- Front wall of a column's head, where a narrow shaft widens to a bolted joint with a cross beam.
- Datum: the shaft's inner side, and the top of the plate on which the head stands.
- Foot: the shaft is 465 mm wide, from 0 to 465.
- Top: the joint flange is 690 mm wide, from -63 to 627, with its underside 386 mm up. Its screws stand outside the shaft's width on both sides.
- Behind the wall, two webs stand over the shaft's sides, and ribs prop the overhanging flange.
- The beam thrusts back and forth across the column as its slide starts and stops.
- 2 per machine, 24 a year. It is seen from the front.

The flange overhangs the shaft by 63 mm on one side and 162 mm on the other, because the joint's screws need room there. This plate leads the force from that width down into the shaft, so it widens with it.

It is one flat piece of 10 mm S355, 386 mm high, 465 mm wide at the foot and 690 mm at the top. The sides slope up to 345 mm and then run upright for the last 41 mm. The upright part gives the flange's ends a square corner to weld to instead of a thin point.

Straight across the column the plate works in its own plane, where it is very stiff, so 10 mm is plenty. Laser cutting makes the uneven outline as cheaply as a rectangle. The same blank, turned over, fits the opposite column.

The model, in CadQuery:

```python
"""Flare front.

x is counted from the machine's middle: the shaft's inner side, the brief's 0, lies at x = 1268.
y runs up from the top of the plate on which the head stands; z = 0 is the middle of the thickness.
"""

import cadquery as cq

COLUMN_X = (1268, 1733)
SKIN_T = 10
WAIST_Z = 1695
HEAD_Z = 2091
FLARE_X = (1205, 1895)
FLARE_Z = 2050

FLARE_FOOT = WAIST_Z + SKIN_T

height = HEAD_Z - FLARE_FOOT
knee = FLARE_Z - FLARE_FOOT

result = (
    cq.Workplane("XY")
    .polyline([
        (COLUMN_X[0], 0),
        (COLUMN_X[1], 0),
        (FLARE_X[1], knee),
        (FLARE_X[1], height),
        (FLARE_X[0], height),
        (FLARE_X[0], knee),
    ])
    .close()
    .extrude(SKIN_T / 2, both=True)
)
```
